A hollow spindle drives the ball screw of an exoskeleton's hip actuator, and this part joins the two. The spindle has a bore 21 mm in diameter and 21.5 mm deep, and a 36 mm end face with four M3 threads on a 28 mm circle. The screw's turned end is 8 mm in diameter and 25.5 mm long, with a 12 mm shoulder that must sit 5 mm outside the spindle's face; a 3 mm cross hole goes through the end, 14 mm from the shoulder. The joint passes 1.2 N m and 1.9 kN, pushing and pulling, at 3,350 rpm in a chamber 38 mm wide. Ten are needed a year.

Push goes from the screw's shoulder straight into the end face. Pull and torque need a positive link, so a 3 mm dowel crosses hub and screw. In double shear the pull alone gives 1,885 / (2 × 7.07) = 133 MPa. The torque adds 1.2 / 0.008 = 150 N a plane, at right angles to the pull's 943 N, so the dowel sees 135 MPa.

The body is 20.96 mm in diameter, a close fit in the spindle. The spindle's bore covers both ends of the 20 mm dowel, so the dowel can't work out. A 5 mm flange takes the four M3 screws and sets the shoulder's position. Outside and 8 mm bore are turned and reamed in one chucking from C45, because any offset between them would make the screw whip.

The model, in build123d:

```python
"""Screw hub.

z runs along the screw's axis, out of the spindle: the spindle's end face is at z = 53, the screw's shoulder at z = 58.
The pins, actuator lines and cables below belong to the rest of the exoskeleton and don't shape the hub.
"""

import math
from build123d import *

HIP_HEIGHT, THIGH_LENGTH = 950, 410
HIP_FLEXION, KNEE_FLEXION = 12, 55
LEVER_PIN = (31, 0, 95)  # on the thigh
LONG_PIN, SHORT_PIN = (79, -27, -169), (37, 31, -306)  # on the thigh
SLIDER_PIN = (52, 0, -273)  # on the shank
ANCHOR_PIN = (425, 0, 75)  # on the support arm
BARREL_D = 54
BELT_CENTRES = 53.2
PLATE_TOP = 27
FLANGE_TOP = 86
NUT_CIRCLE = 28
SPINDLE_TOP = 53
NUT_D = 21
NUT_FLANGE_D = 36
NUT_TOP = 58
MOTOR_LENGTH = 93
MOTOR_CAP = 7
TUBE_D = 30
TUBE_START = 65
LONG_TUBE = 208
SHORT_TUBE = 131
PLUG_HEAD = 4
CELL_LENGTH = 18
TAIL_EYE = 20
SCREW_EYE = 18
COLLAR_LENGTH = 16
COLLAR_NECK = 16
COLLAR_SHOULDER = 2
CAP_PLATE = 4
LONG_ROLL, SHORT_ROLL = -20, 28  # the knee motors lean to either side
ARM_WIDTH = 40
TIE_HOLES = [(80, 21), (65, -21)]
POST_Y = 270
RAIL_D = 32
HANDRAIL_Z = 863
DRIVER_X = (-79, 14, 97)
AMPLIFIER_X = (216, 291, 366)
AMPLIFIER_SIZE = (64, 56, 28)
BOARD_SIZE = (45, 84, 1.6)
BOARD_Z = 7
POWER_PLUG_Y = -20
SIGNAL_PLUG_Y = 18
PLUGS = {  # side of the case, y, ways, width, height
    "Power connector": (-1, POWER_PLUG_Y, 7, 28, 9.4), "Motor connector": (1, POWER_PLUG_Y, 6, 24.5, 9.4),  # JST VH
    "Signal connector": (-1, SIGNAL_PLUG_Y, 10, 22, 5), "Encoder connector": (1, SIGNAL_PLUG_Y, 11, 24, 5)}  # JST PH
HOUSING_SWITCH = (63, 68)
CLEAR = {2.5: 2.9, 3: 3.4, 4: 4.5, 5: 5.5, 6: 6.6, 8: 9}
X, Y, Z = Vector(1, 0, 0), Vector(0, 1, 0), Vector(0, 0, 1)
CUT = Mode.SUBTRACT


def polar(radius, angle, centre=(0, 0)):
    return (centre[0] + radius * math.cos(math.radians(angle)), centre[1] + radius * math.sin(math.radians(angle)))


def bolt_circle(d, z, start=0, centre=(0, 0)):
    return [(*polar(d / 2, start + 90 * k, centre), z) for k in range(4)]


def outline(points):
    """A sketch through (u, v) corners; a third number rounds that corner."""
    corners, edges, ends = [Vector(*p[:2]) for p in points], [], []
    for k, (p, at) in enumerate(zip(points, corners)):
        a, b = (corners[k - 1] - at).normalized(), (corners[(k + 1) % len(corners)] - at).normalized()
        radius, half = p[2] if len(p) > 2 else 0, math.radians(a.get_angle(b)) / 2
        back = radius / math.tan(half)
        ends.append((at + a * back, at + (a + b).normalized() * (radius / math.sin(half) - radius) if radius else None, at + b * back))
    for k, (start, middle, end) in enumerate(ends):
        if middle:
            edges.append(Edge.make_three_point_arc(start, middle, end))
        if (ends[(k + 1) % len(ends)][0] - end).length > 1e-6:
            edges.append(Edge.make_line(end, ends[(k + 1) % len(ends)][0]))
    return Face(Wire(edges))


def revolve_steps(outside, inside=(), edge=0.4):
    """A turned body about z. Steps are (diameter, from z, to z); the edges at both ends get a lead-in."""
    def line(steps, way):
        points = [(d / 2, z) for d, *span in steps for z in span]
        (r0, z0), (r1, z1) = points[0], points[-1]
        first = [(r0 + way * edge, z0), (r0, z0 + edge)] if r0 and edge else [(r0, z0)]
        last = [(r1, z1 - edge), (r1 + way * edge, z1)] if r1 and edge else [(r1, z1)]
        return first + points[1:-1] + last

    profile = line(outside, -1) + line(inside or [(0, outside[0][1], outside[-1][2])], 1)[::-1]
    revolve(Plane.XZ * outline(profile), Axis.Z)


def holes(points, way, d, depth, sink=0, seam=None):
    """Holes from these points; sink is the diameter of a 90 degree countersink or lead-in."""
    profile = [(0, 0), (sink / 2, 0), (d / 2, (sink - d) / 2)] if sink else [(0, 0), (d / 2, 0)]
    drill = Solid.revolve(Plane.XZ * outline(profile + [(d / 2, depth), (0, depth)]), 360, Axis.Z)
    with Locations([Location(Plane(p, z_dir=way, x_dir=seam)) for p in points]):
        add(drill, mode=CUT)


BOARD_TOP = BOARD_Z + BOARD_SIZE[2]
MOTOR_TOP = PLATE_TOP + MOTOR_LENGTH
ENCODER_FOOT = MOTOR_TOP + MOTOR_CAP


def frame(at, z=Z, x=None):
    return Location(Plane(at, z_dir=z, x_dir=x))


def point(place, at=(0, 0, 0)):
    return (place * Pos(*at)).position


def direction(place, way=Z):
    return point(place, way) - point(place)


WORLD, HIP = Location(), Pos(0, 0, HIP_HEIGHT)
THIGH = HIP * Rot(0, HIP_FLEXION, 0)
SHANK = THIGH * Pos(0, 0, -THIGH_LENGTH) * Rot(0, -KNEE_FLEXION, 0)
HANDRAIL = Pos(0, POST_Y, HANDRAIL_Z)
HANK = Pos(74, 190, 764) * Rot(0, 35, 0)
DRIVERS = [HANDRAIL * Pos(x, 0, RAIL_D / 2) for x in DRIVER_X]
AMPLIFIERS = [HANDRAIL * Pos(x, 0, RAIL_D / 2) for x in AMPLIFIER_X]


def line_of_action(front, tail, case_from_front, flip=1):
    along = (tail - front).normalized()
    return frame(front + along * case_from_front, along, flip * Y.cross(along)), (tail - front).length - case_from_front


def knee_line(tail_pin, tail_length, shank=SHANK):
    front, tail = point(shank, (SLIDER_PIN[0], tail_pin[1], SLIDER_PIN[2])), point(THIGH, tail_pin)
    return line_of_action(front, tail, (tail - front).length - tail_length)[0], (tail - front).length - tail_length


HIP_NOSE = SCREW_EYE + 5.2 + CAP_PLATE
LONG_TAIL = TUBE_START + LONG_TUBE + PLUG_HEAD + CELL_LENGTH + TAIL_EYE
SHORT_TAIL = TUBE_START + SHORT_TUBE + COLLAR_SHOULDER + COLLAR_LENGTH + COLLAR_NECK + CELL_LENGTH + TAIL_EYE
HIP_LINE, HIP_TAIL = line_of_action(point(THIGH, LEVER_PIN), point(HIP, ANCHOR_PIN), HIP_NOSE, -1)
LONG_LINE, LONG_NOSE = knee_line(LONG_PIN, LONG_TAIL)
SHORT_LINE, SHORT_NOSE = knee_line(SHORT_PIN, SHORT_TAIL)
ACTUATORS = {  # line, roll, front eye, tail eye, tube, places of the limit switches
    "hip": (HIP_LINE, 0, HIP_NOSE, HIP_TAIL, "Long tube", (114, 208)),
    "long": (LONG_LINE, LONG_ROLL, LONG_NOSE, LONG_TAIL, "Long tube", (HOUSING_SWITCH[0], 262)),
    "short": (SHORT_LINE, SHORT_ROLL, SHORT_NOSE, SHORT_TAIL, "Short tube", (HOUSING_SWITCH[0], 184))}


def switch_place(name, z):
    """On the far side of the barrel; a knee screw that is fully out has its magnet inside the nut housing."""
    line, roll = ACTUATORS[name][:2]
    return line * Pos(0, 0, z) * Rot(0, 0, 180 * (name == "hip") if z > FLANGE_TOP else roll + HOUSING_SWITCH[1] - 90)


def via(body, at, way=None, place=WORLD):
    return [body, point(place, at), way and direction(place, Vector(way).normalized())]


def cable(d, finish, *stations):
    """Where a station gives no direction, the cable takes the mean of the two runs beside it."""
    run = lambda k: (stations[k + 1][1] - stations[k][1]).normalized()
    through = [[body, at, way or (run(k - 1) + run(k)).normalized()] for k, (body, at, way) in enumerate(stations)]
    CABLES.append({"d": d, "finish": finish, "through": through})


def driver_plug(driver, piece):
    """The mouth of a driver's plug; its cable runs toward +x on both sides."""
    side, y, *_, high = PLUGS[piece]
    return via("frame", (side * 32, y, BOARD_TOP + high / 2), X, DRIVERS[driver])


def backward(stations):
    return [[body, at, way and -way] for body, at, way in stations[::-1]]


CABLES, BLACK, RED, GREY = [], "black rubber", "#b3202a plastic", "#b9b2b0 plastic"


def through_arm_tie(lane):
    return via("pelvis", (sum(x for x, _ in TIE_HOLES) / 2 + 1.4 * lane, ARM_WIDTH / 2 + 6, 4 * lane), X, HIP)


def under_driver(x, z):
    """Wedged between the handrail and a driver's tie, which takes the pull off the plug."""
    return [via("frame", (x + along, -18, z), X, HANDRAIL) for along in (8, 24)]


def from_arm(lane, *last):
    """The loop between the support arm and the handrail, which takes up sway and height."""
    return [via("pelvis", (112 + 4 * lane, 62, 6 + 4 * lane), Y, HIP), via("frame", (-12 + 6 * lane, 150, 972 + 4 * lane), Y), *last]


def hank():
    """Spare lead that hangs below the drivers: a turn and a half through a tie."""
    strand = lambda k, way: via("frame", (*polar(2.6, 120 * k), 0), way, HANK)
    return [strand(0, Z), via("frame", (20, 2, 40), Z, HANK), via("frame", (2, 2, 58), -X, HANK), via("frame", (-16, 3, 40), -Z, HANK), strand(1, -Z),
            via("frame", (13, 7, -32), -Z, HANK), via("frame", (0, 0, -46), -X, HANK), via("frame", (-13, -7, -32), Z, HANK), strand(2, Z), via("frame", (-6, -8, 44), Z, HANK)]


for name, (line, roll, _, tail, _, switches) in ACTUATORS.items():
    barrel, motor, far = name + " barrel", line * Rot(0, 0, roll) * Pos(BELT_CENTRES, 0, 0), -1 if name == "hip" else 1
    driver = ("short", "long", "hip").index(name)
    x, amplifier = DRIVER_X[driver], AMPLIFIERS[("long", "short", "hip").index(name)]
    power, signal, force = {
        "hip": ([via(barrel, (240, 8, 1082)), via(barrel, (232, 36, 1030)), via("pelvis", (218, 110, 930)), via("frame", (140, 176, 734)), via("frame", (88, 228, 848))],
                [via(barrel, (206, 34, 1045)), via("pelvis", (186, 90, 950)), via("frame", (156, 156, 738)), via("frame", (88, 224, 862))],
                [via("hip rod", (392, 30, 1080), Y), via("pelvis", (388, 110, 1010)), via("frame", (382, 165, 842), Y), via("frame", (378, 228, 948))]),
        "long": ([via(barrel, (136, -30, 674)), via("thigh", (112, 10, 712)), via("thigh", (100, 56, 716), (-1, 4, -2)), via("frame", (70, 110, 600)), via("frame", (52, 170, 566), Y),
                  via("frame", (56, 222, 650)), via("frame", (4, 230, 800)), via("frame", (6, 238, 846))],
                 [via(barrel, (104, 12, 612)), via("thigh", (78, 70, 590)), via("frame", (62, 130, 528)), via("frame", (48, 196, 540)), via("frame", (34, 234, 660)),
                  via("frame", (-4, 224, 810)), via("frame", (2, 232, 856))],
                 [via(barrel, (97, -14, 765)), via("thigh", (86, 56, 780)), via("thigh", (46, 88, 846)), via("pelvis", (30, 44, -30), Z, HIP), through_arm_tie(-1)]),
        "short": ([via(barrel, (62, 74, 596)), via("thigh", (12, 92, 580)), via("frame", (0, 130, 514), Y), via("frame", (30, 176, 610)), via("frame", (52, 190, 716)), *hank(),
                   via("frame", (30, 206, 826), -X), via("frame", (-76, 214, 822), -X), via("frame", (-90, 240, 852))],
                  [via(barrel, (44, 92, 560)), via("thigh", (30, 120, 496)), via("frame", (22, 170, 468), Y), via("frame", (22, 214, 570)), via("frame", (6, 222, 700)),
                   via("frame", (-88, 222, 810)), via("frame", (-90, 232, 856))],
                  [via(barrel, (34, 66, 646)), via("thigh", (46, 156, 712)), via("thigh", (30, 112, 840)), via("pelvis", (24, 50, -34), Z, HIP), through_arm_tie(-2)])}[name]
    cable(4, BLACK if name == "long" else RED, via(barrel, (19, 0, ENCODER_FOOT + 14), Z, motor), *power,
          *under_driver(x, -3.2), via("frame", (x + 46, -22, 13), Z, HANDRAIL), *backward([driver_plug(driver, "Motor connector")]))
    cable(3, GREY if name == "hip" else RED, via(barrel, (-12, 15 * far, ENCODER_FOOT + 8), Y * far, motor), *signal,
          *under_driver(x, 0.8), via("frame", (x + 42, -17, 12), (1, 0.4, 2), HANDRAIL), via("frame", (x + 45, 3, 25), Y, HANDRAIL), *backward([driver_plug(driver, "Encoder connector")]))
    hang = [] if name == "hip" else from_arm(-1 - (name == "short"), via("frame", (-16, -34, 66), None, amplifier))
    cable(3, BLACK, via("hip rod" if name == "hip" else barrel, (26, 0, tail - TAIL_EYE - CELL_LENGTH + 8), X, line), *force, *hang,
          via("frame", (10, -16, AMPLIFIER_SIZE[2] + 14), -Z, amplifier))
    for z in switches:  # the switches' leads join the encoder's cable at its plug
        way, radius = 1 if z < ENCODER_FOOT else -1, (TUBE_D if z > FLANGE_TOP else BARREL_D) / 2
        cable(1.5, BLACK, via(barrel, (0, radius + 2.5, 9 * way), Z * way, switch_place(name, z)), via(barrel, (14, far * 34, (z + 9 * way + ENCODER_FOOT + 8) / 2 + 6 * way), None, line),
              via(barrel, (-16, 15 * far, ENCODER_FOOT + 12), -Y * far, motor))

with BuildPart() as hub:  # plugs into the spindle's bore and holds the screw's turned end
    revolve_steps([(NUT_D - 0.04, 32, SPINDLE_TOP), (NUT_FLANGE_D, SPINDLE_TOP, NUT_TOP)], [(8, 32, NUT_TOP)])
    holes(bolt_circle(NUT_CIRCLE, NUT_TOP), -Z, CLEAR[3], NUT_TOP - SPINDLE_TOP)
    holes([(NUT_D / 2, 0, 44)], -X, 3, NUT_D)

result = hub.part
```
